- Cover for a bench mixer's drive and mains electrics; it carries the touch screen and sheds spills. 1,000 a year.
- Datum: drive axis at bench level; x right, y back, z up, in mm.
- Passing through the top: four 20 mm legs at (±150, ±72), circling at 2 mm radius; 21.85 mm posts at (±179, 0); a 20 mm hub on the axis. A disc turns above, from z 109.5.
- Inside: motor up to z 101; a weight of 47.5 mm radius, z 89 to 101, flings liquid outward at 3,000 rpm.
- Base plate: top at z 16, 392 wide (380 in front of y -90), y -143 to 104. Its spacers have their shoulders at z 61 at (0 and ±180, -136), and at z 91 at (±130, 98); an M4 stud stands 6 mm above each.
- Chassis: a plate at z 51 to 57, 388 wide, y -134 to 103; it roofs the mains parts.
- Rear panel: outer face y 106, z 10 to 90.
- Screen: 105.1 x 66.6, M3 holes at 119 x 60, read from above and in front.
- Overlay: a 390 x 81 film glued over the front, with a 95 x 54 opening on the screen.
- Wiped with 70% ethanol.

A sloping front, screw bosses and a drip skirt in one piece suit an injection mould at 1,000 a year. Flame-retardant ABS insulates and suits a cover over mains parts; its resistance to ethanol must be tested. Walls are 3 mm with 1° draft.

The front leans back 41° from upright, to face a standing user. Its window leaves 0.7 mm round the screen, which the overlay covers along with the screws. Below, the chin runs back 16 mm, which costs a slide in the mould.

The 36 mm leg holes leave 18 - 10 - 2 = 6 mm all round the orbit. The post holes are 26 mm and the drive hole 30 mm, which leaves 5 mm round the hub.

The top is flat, so a spill on it would run into plain holes and fall on the chassis instead of being shed. The leg and post holes therefore have rims 5 mm high and 2 mm thick, moulded on the top. The drive hole's rim is as thick, 34 mm outside, and stands under the 43 mm disc, so what drips off the disc's edge lands (43 - 34) / 2 = 4.5 mm outside it; a rim round the disc would lead those drips into the hole. It is only 1.5 mm high, which leaves 109.5 - 107 - 1.5 = 1 mm below the disc. What runs down the legs and posts, or gets over the low rim into the drive hole, will still fall on the chassis.

A skirt hangs 16 mm from the top, round the spinning weight and 1 mm past its lower face, to catch what it flings off.

Five 10 mm bosses have 5 mm holes for M4 inserts. The back is open up to z 84, where the rear wall laps 6 mm over the panel, so liquid runs down outside it.

The part in CadQuery (millimetres):

```python
"""Housing."""

from math import radians, tan
import cadquery as cq

CLEAR = {3: 3.4, 4: 4.5, 5: 5.5, 6: 6.6, 10: 11}
DRAFT = 1
FOOT_H = 10
BASE_T = 6
DECK = FOOT_H + BASE_T
CASE_W, CASE_LOW, CASE_TOP, CASE_R, WALL = 400, 16, 107, 3.5, 3
BROW_Y, NOSE_Y, NOSE_Z, CHIN_Y, REAR_Y = -108, -165, 42, -149, 111
LEG_HOLE_D, POST_HOLE_D, DRIVE_HOLE_D = 36, 26, 30
RIM_T, RIM_H, DRIVE_RIM_H = 2, 5, 1.5  # keep a spill out of the holes; the drive hole's rim stands under the disc
BOSS_D = 10
INSERT_D = 5
FRONT_FIXES = [(x, -136) for x in (-180, 0, 180)]
REAR_FIXES = [(x, 98) for x in (-130, 130)]
FRONT_PILLAR, REAR_PILLAR = 45, 75
SKIRT_R, SKIRT_T, SKIRT_H = 53, 1.8, 16  # catches what the counterweight flings off
REAR_H = 80
REAR_LAP = 6
SCREEN_AT = (95, 2)
LCD_W, LCD_H, LCD_PLAY = 105.5, 67, 1  # 4.3 inch panel
SCREEN_HOLES = (119, 60)
SUNK_D = 6.8
LEG_GRID = (300, 144)
TRAY_Z = 133
POST_X = 179
LEAN = tan(radians(DRAFT))
PANEL = cq.Plane(
    origin=(0, (BROW_Y + NOSE_Y) / 2, (CASE_TOP + NOSE_Z) / 2),
    xDir=(1, 0, 0),
    normal=(0, NOSE_Z - CASE_TOP, BROW_Y - NOSE_Y),
)


def corners(size, at=(0, 0)):
    return [(at[0] + i * size[0] / 2, at[1] + j * size[1] / 2) for j in (-1, 1) for i in (-1, 1)]


LEGS = corners(LEG_GRID)
POSTS = [(-POST_X, 0), (POST_X, 0)]
SCREEN_SCREWS = corners(SCREEN_HOLES, SCREEN_AT)
BOSSES = [(*p, DECK + FRONT_PILLAR) for p in FRONT_FIXES] + [(*p, DECK + REAR_PILLAR) for p in REAR_FIXES]


def inner_half(z):
    """Half the width between the housing's side walls."""
    return CASE_W / 2 - WALL - LEAN * (z - CASE_LOW)


def case_outline(low):
    """The housing seen from the side, with chin and rear wall carried down to z = low."""
    chin = CHIN_Y + (CHIN_Y - NOSE_Y) * (CASE_LOW - low) / (NOSE_Z - CASE_LOW)
    rear = lambda z: (REAR_Y - LEAN * (z - CASE_LOW), z)
    return [(chin, low), rear(low), rear(CASE_TOP), (BROW_Y, CASE_TOP), (NOSE_Y, NOSE_Z)]


def case_body(inset):
    """The housing as a solid, or the room inside it, which runs out through the bottom."""
    low = CASE_LOW - 3 * inset
    half = lambda z: CASE_W / 2 - inset - LEAN * (z - CASE_LOW)
    side = cq.Workplane("YZ").polyline(case_outline(low)).close()
    if inset:
        side = side.offset2D(-inset, "intersection")
    front = (
        cq.Workplane("XZ")
        .polyline([(-half(0), 0), (half(0), 0), (half(TRAY_Z), TRAY_Z), (-half(TRAY_Z), TRAY_Z)])
        .close()
        .extrude(CASE_W, both=True)
    )
    body = side.extrude(CASE_W, both=True).intersect(front)
    return body.edges().fillet(max(CASE_R - inset, WALL / 2))


def rear_opening():
    """The back is open between the side walls, up to a lip that laps over the rear panel."""
    lip = FOOT_H + REAR_H - REAR_LAP
    return (
        cq.Workplane("XZ")
        .polyline([(-inner_half(0), 0), (inner_half(0), 0), (inner_half(lip), lip), (-inner_half(lip), lip)])
        .close()
        .extrude(-2 * REAR_Y)
    )


drilled = True

bosses = cq.Workplane()
for x, y, z in BOSSES:
    height = CASE_TOP - z
    cone = cq.Solid.makeCone(BOSS_D / 2, BOSS_D / 2 + LEAN * height, height, cq.Vector(x, y, z))
    bore = cq.Workplane(origin=(x, y, z)).circle(INSERT_D / 2).extrude(height)
    bosses = bosses.union(cq.Workplane(obj=cone).cut(bore))
bosses = bosses.intersect(case_body(WALL / 2))

skirt_top = CASE_TOP - WALL
skirt_slim = SKIRT_H * tan(radians(DRAFT / 2))
skirt = (
    cq.Workplane("XZ")
    .polyline([
        (SKIRT_R - SKIRT_T / 2, skirt_top),
        (SKIRT_R + SKIRT_T / 2, skirt_top),
        (SKIRT_R + SKIRT_T / 2 - skirt_slim, skirt_top - SKIRT_H),
        (SKIRT_R - SKIRT_T / 2 + skirt_slim, skirt_top - SKIRT_H),
    ])
    .close()
    .revolve(360, (0, 0, 0), (0, 1, 0))
)

rimmed = [(*p, LEG_HOLE_D, RIM_H) for p in LEGS] + [(*p, POST_HOLE_D, RIM_H) for p in POSTS]
if drilled:
    rimmed.append((0, 0, DRIVE_HOLE_D, DRIVE_RIM_H))
rims = cq.Workplane()
for x, y, hole_d, height in rimmed:
    foot = hole_d / 2 + RIM_T
    rims = rims.union(cq.Solid.makeCone(foot, foot - LEAN * height, height, cq.Vector(x, y, CASE_TOP)))

# the holes run through the rims and the top
top_holes = (
    cq.Workplane(origin=(0, 0, CASE_TOP + RIM_H))
    .pushPoints(LEGS)
    .circle(LEG_HOLE_D / 2)
    .pushPoints(POSTS)
    .circle(POST_HOLE_D / 2)
)
if drilled:
    top_holes = top_holes.pushPoints([(0, 0)]).circle(DRIVE_HOLE_D / 2)
top_holes = top_holes.extrude(-WALL - RIM_H)

# the window's corners are rounded to 1 mm
window = (
    cq.Workplane(PANEL)
    .center(*SCREEN_AT)
    .rect(LCD_W + LCD_PLAY - 2, LCD_H + LCD_PLAY - 2)
    .offset2D(1)
    .extrude(-WALL, taper=DRAFT)
)

housing = (
    case_body(0)
    .cut(case_body(WALL))
    .cut(rear_opening())
    .union(bosses)
    .union(skirt)
    .union(rims)
    .cut(top_holes)
    .cut(window)
)
if drilled:
    housing = (
        housing.copyWorkplane(cq.Workplane(PANEL))
        .pushPoints(SCREEN_SCREWS)
        .cskHole(CLEAR[3], SUNK_D, 90, depth=WALL + 1)
    )

result = housing
```
